- Middle shaft of a two-stage spur drive that rolls a robot's forearm.
- Datum: outer end of the cover's bearing seat; z runs inward.
- Two roller bearings, 25 bore and 15 wide, at z = 0 to 15 and 86 to 101. The shaft needs 0.4 mm of end play.
- It drives a wheel of 111 teeth, module 2.5, 35 wide, at z = 22 to 57. Centre distance is 160 mm.
- It is driven by a wheel with a 30 mm keyed bore (key 8 × 7 × 18), 20 long, at z = 66 to 86.
- Torque: 184 N m rated, 398 N m peak, both ways; up to 185 rpm.
- Play at the forearm counts in full, so the teeth may lose only 0.02 mm each.
- Runs in oil. 1,500 a year.

Centre distance and module fix the pinion: 2 × 160 / 2.5 − 111 = 17 teeth, about the fewest that a plain 20° hob cuts without undercut.

The root diameter is 36.25 mm. A separate pinion on a 30 mm shaft would have only 3 mm of wall, less its keyway, so teeth and shaft are one piece. It is 16MnCr5, turned, hobbed and case-hardened; seats and flanks are ground afterwards to hold the small play.

Peak tooth force is 398 / 0.02125 = 18.7 kN. The teeth are 46 mm wide, from z = 20 to 66, so they overlap the wheel at both ends. Their inner end is also the shoulder for the wheel that drives the shaft.

That wheel's seat is 30.04 mm for a press fit, with a keyseat. Peak torsion there is 75 MPa before the keyseat's notch. The bearing seats are 25.01, and the first shoulder starts at 15.4 to leave the end play.

The part in CadQuery (millimetres):

```python
"""Layshaft."""

import math
import cadquery as cq

HEADROOM = 14  # how far a cut reaches above its face
EDGE = 0.5  # chamfer on turned corners
PRESS = 0.04
FINE_BACKLASH = 0.02  # off the teeth of each gear in this drive


def polar(radius, angle, centre=(0, 0)):
    return (centre[0] + radius * math.cos(math.radians(angle)), centre[1] + radius * math.sin(math.radians(angle)))


PINION_BEARING = (25, 52, 15)
MODULE, TEETH, WIDTH = 2.5, 17, 46
FIRST_KEY = (8, 7, 18)


def gear_gaps(start):
    """The gaps that a 20 degree rack rolls out, the first on +x."""
    m, pitch_r, slope = MODULE, MODULE * TEETH / 2, math.tan(math.radians(20))

    def flank(depth):
        return math.pi * m / 4 + FINE_BACKLASH / 2 - depth * slope

    rack = [(depth, flank(depth)) for depth in (m * k / 20 for k in range(-24, 23))]
    rack += [polar(0.2 * m, a, (1.05 * m, flank(1.05 * m) - 0.2 * m / math.cos(math.radians(20)))) for a in range(0, 71, 10)]

    def side(r):
        reach = [(pitch_r - depth, w, math.sqrt(max(r * r - (pitch_r - depth) ** 2, 0))) for depth, w in rack if pitch_r - depth <= r + 1e-9]
        return r, math.degrees(max(math.atan2(s * way, h) - (s * way - w) / pitch_r for h, w, s in reach for way in (1, -1)))

    half = [side(pitch_r + m * k) for k in (-1.25, -1.2, -1.05, -0.8, -0.4, 0.1, 0.6, 1.1)]
    pitch = 360 / TEETH
    gaps = cq.Workplane("XY", origin=(0, 0, start)).circle(pitch_r + 2 * m)
    for k in range(TEETH):
        right = [polar(r, k * pitch - a) for r, a in half]
        left = [polar(r, k * pitch + a) for r, a in half]
        gaps = gaps.lineTo(*right[-1]) if k else gaps.moveTo(*right[-1])
        gaps = (
            gaps.spline(right[-2::-1], includeCurrent=True)
            .lineTo(*left[0])
            .spline(left[1:], includeCurrent=True)
        )
    return gaps.close().extrude(WIDTH)


LAYSHAFT_FLOAT = 0.4  # end play between the ribs of its two roller bearings
FIRST_KEY_Z = 76

journal_r = (PINION_BEARING[0] + 0.01) / 2
collar_r = 30 / 2
tip_r = MODULE * (TEETH + 2) / 2
seat_r = (30 + PRESS) / 2

# radius and z along the turned steps, with every standing corner chamfered
blank = (
    cq.Workplane("YZ")
    .polyline([
        (0, LAYSHAFT_FLOAT),
        (journal_r - EDGE, LAYSHAFT_FLOAT),
        (journal_r, LAYSHAFT_FLOAT + EDGE),
        (journal_r, 15 + LAYSHAFT_FLOAT),
        (collar_r - EDGE, 15 + LAYSHAFT_FLOAT),
        (collar_r, 15 + LAYSHAFT_FLOAT + EDGE),
        (collar_r, 20),
        (tip_r - EDGE, 20),
        (tip_r, 20 + EDGE),
        (tip_r, 66 - EDGE),
        (tip_r - EDGE, 66),
        (seat_r, 66),
        (seat_r, 86 - EDGE),
        (seat_r - EDGE, 86),
        (journal_r, 86),
        (journal_r, 101 - EDGE),
        (journal_r - EDGE, 101),
        (0, 101),
    ])
    .close()
    .revolve(360, (0, 0, 0), (0, 1, 0))
)

key_depth = FIRST_KEY[1] * 0.6
keyseat = (
    cq.Workplane("YZ", origin=(30 / 2 - key_depth, 0, FIRST_KEY_Z))
    .slot2D(FIRST_KEY[2], FIRST_KEY[0], 90)
    .extrude(key_depth + HEADROOM)
)

result = blank.cut(gear_gaps(20)).cut(keyseat)
```
